Operators must see into a running machine through its guard doors. This window fills a door frame that measures 420 x 1,000 mm from groove floor to groove floor; the aluminium grooves are 7 mm wide and 8 mm deep, and a rubber channel in them is 1 mm thick when squeezed. The pane has to stay in its frame when someone leans on its middle with 100 N, and when the hall warms by 20 °C. Two doors in each machine use it: 72 a year.

Clear acrylic is light, and a laser cuts it with a clean edge and no tooling. At 5 mm thick it fills the 7 mm groove together with its two walls of rubber. The outline is a plain rectangle of 418 x 998 mm, which leaves 1 mm for the rubber at each edge and puts 7 mm of pane in the groove.

A 100 N push in the middle bends it by 0.182 x 100 x 418² / (3,000 x 5³) = 8.5 mm at most, which draws the edges in far less than 7 mm. Over 20 °C the acrylic grows about 0.9 mm more than the aluminium along its height, and the rubber at both ends takes that up. There are no holes, so nothing starts a crack.

CAD program (build123d, mm):

```python
"""Front door pane."""

from build123d import *

UP = (0, 0, 1)


def pm(size):
    return -size, size


BAR = 40
DECK_Z = 740
ROOF_Z = 1880
EAVES_Z = ROOF_Z - BAR
POST_H = EAVES_Z - DECK_Z
TALL = POST_H - BAR
BAY_FRONT = 480
DOOR_GAP = 3
DOOR_BAR = 35
GROOVE_D = 8
GLASS_T = 5
FEATURES = []  # each feature as it is cut, for the shop's programs


def feature(kind, **sizes):
    FEATURES.append(dict(sizes, kind=kind))


def shape(corners, r=0):
    """A flat outline, its corners rounded by r."""
    with BuildSketch() as face:
        Polygon(*corners, align=None)
        if r:
            fillet(face.vertices(), r)
    return face.sketch


def oblong(x, y, r=0):
    return shape([(x[0], y[0]), (x[1], y[0]), (x[1], y[1]), (x[0], y[1])], r)


def plate(outline, t):
    extrude(outline, t, dir=UP)
    feature("plate", outline=outline, t=t)


def glazing(opening):
    """From groove floor to groove floor of a door."""
    return opening - 2 * (DOOR_GAP + DOOR_BAR - GROOVE_D)


bay = BAY_FRONT
opening = TALL

with BuildPart() as part:
    plate(oblong(pm(glazing(bay) / 2 - 1), pm(glazing(opening) / 2 - 1)), GLASS_T)

result = part.part
```
